Please specify the fine filter layer for the top of a pool cleaner's debris basket. A 180 micron mesh below it stops the coarse dirt. Your layer is to catch the fine dust that passes, and nothing may slip by at its edge.

It is welded to the underside of a PP frame, 173.3 × 121.3 mm with 8 mm corners, which has eight windows of about 35 × 50 mm. The mesh is then welded to your layer. At that height the basket measures 173.8 × 121.8 mm inside, with corners of 7.9 mm. Mesh and filter together have 1.8 mm of height, of which the mesh takes 0.3.

Water passes upward, with up to 0.03 bar across the layer when it is clogged. Owners rinse it under a tap. One per machine, 150,000 a year.

The frame is about 0.3 mm smaller than the basket on each side, so something has to close that gap. The filter can do it itself if it is soft and slightly too large.

I choose needle felt of PP fibre with pores of about 50 micron. It welds to the PP frame and mesh, and it can be rinsed. The thickness is what the mesh leaves, 1.5 mm.

The outline is 174.5 × 122.5 mm, 0.6 mm past the frame all round. In the basket the edge is therefore pressed by about 0.3 mm on every wall and seals without a separate lip. With 8.6 mm corners it still just touches the basket's corners.

It is a plain sheet with no holes, cut from the roll on a steel-rule die. The frame's bars support it every 40 mm against the clogged pressure.

The model, in build123d:

```python
"""Fine filter."""

from math import radians, tan
from build123d import *

THIN = 2.0
DRAFT = 0.7
PLAY = 0.3
BASKET_W = 178
BASKET_L = 126
BASKET_H = 80
BASKET_R = 10
BASKET_DRAFT = 1
FRAME_Z = 76
FLEECE_T = 1.5
TOP_FLEECE_OUT = 0.6


def lean(height, draft=DRAFT):
    return abs(height) * tan(radians(draft))


def frame_size():
    less = 2 * (THIN + lean(BASKET_H - FRAME_Z, BASKET_DRAFT) + PLAY)
    return BASKET_W - less, BASKET_L - less


def top_size(grow):
    return (*(v + 2 * grow for v in frame_size()), BASKET_R - THIN + grow)


size = top_size(TOP_FLEECE_OUT)
thickness = FLEECE_T

with BuildPart() as cloth:
    with BuildSketch():
        RectangleRounded(*size)
    extrude(amount=thickness)

result = cloth.part
```
